Inside a sealed gearbox, a servo motor drives a reducer by toothed belt, and this piece holds the motor, shaft down, and lets it move 2 mm each way to tension the belt. From the motor's axis and the gearbox's top face: the motor's flange (60 mm square, 50 mm pilot, four M5 on 70 mm) sits at 17 mm height; the belt runs between 0.5 and 9.5 mm height and spreads to 25 mm either side of the centre line at 30 mm toward the reducer; M5 threads 9 mm deep lie at ±38 across the belt. Two flat leads, one of them at 200 V, rise side by side through the top face; their nearest edge is 26.5 mm toward the reducer and 37.4 mm to one side. The surrounding cover leaves 49 mm to each side and 33 mm behind, with 21 mm corner radii, the motor gives 0.64 N m on a pulley of 19 mm pitch radius, and 150 are built a year.

The belt has to pass under the motor, so the mount is a bridge: a 6 mm deck on two feet, milled from 6061-T6 plate in two set-ups. It measures 60 × 90 × 17 mm.

The feet stand 58 mm apart, which leaves 4 mm beside the belt at its widest. The deck's underside is at 11 mm, 1.5 mm above the belt. The torque puts 0.64 / 0.019 = 34 N between the belt's two strands. The motor feels the sum of both, and with each tensioned to 34 N that is 68 N. This is still small, so the deck's thickness is set by the M5 threads, which run right through it.

A 50 mm bore centres the motor. Two slots, 5.5 mm wide, give the 2 mm of travel each way. The screws pass the full 17 mm of each foot, so they clamp solid metal and do not bend the deck.

The outer corners have a 24 mm radius, which the leads set. A 16 mm corner would lie over their edge by 0.9 mm with the motor in mid-travel and by 2.5 mm with it fully forward, and the foot could pinch the 200 V lead. At 24 mm the corner clears the leads by 0.7 mm even then. The motor's flange overhangs the deck's corners by 1 to 2 mm, and 2.4 mm of metal is left outside each of its M5 threads. With the motor drawn fully back, the corners clear the cover's inside corners by about 2 mm, and the straight edge between them clears the cover's wall by 1 mm.

The part in CadQuery (millimetres):

```python
"""C motor mount."""

import cadquery as cq

LEAD_IN = 0.5
CLEAR = {3: 3.4, 4: 4.5, 5: 5.5, 6: 6.6, 8: 9}

C_MOTOR = dict(pilot=50, screw=5, holes=(35, 45, 360, 4))  # holes: radius, start angle, sweep, count
MOUNT_L, MOUNT_HALF, MOUNT_R, MOUNT_H, MOUNT_DECK, MOUNT_GAP = 60, 45, 24, 17, 6, 29  # the corners' radius keeps the foot off the leads
MOUNT_SCREWS, SLIDE = [(0, -38), (0, 38)], 2  # the slots let the motor slide this far each way


mount = (
    cq.Workplane("XY")
    .rect(MOUNT_L, 2 * MOUNT_HALF)
    .extrude(MOUNT_H)
    .edges("|Z")
    .fillet(MOUNT_R)
)

gap = cq.Workplane("XY").rect(2 * MOUNT_L, 2 * MOUNT_GAP).extrude(MOUNT_H - MOUNT_DECK)
mount = mount.cut(gap)

# the pilot's seat, with its lead-in
mount = mount.faces(">Z").workplane(origin=(0, 0, MOUNT_H)).hole(C_MOTOR["pilot"])
mount = (
    mount.faces(">Z")
    .edges("%CIRCLE")
    .edges(cq.selectors.RadiusNthSelector(-1))
    .chamfer(LEAD_IN)
)

mount = (
    mount.faces(">Z")
    .workplane(origin=(0, 0, MOUNT_H))
    .polarArray(*C_MOTOR["holes"])
    .hole(C_MOTOR["screw"])
)

slots = (
    cq.Workplane("XY")
    .pushPoints(MOUNT_SCREWS)
    .slot2D(2 * SLIDE + CLEAR[5], CLEAR[5])
    .extrude(MOUNT_H)
)
mount = mount.cut(slots)

result = mount
```
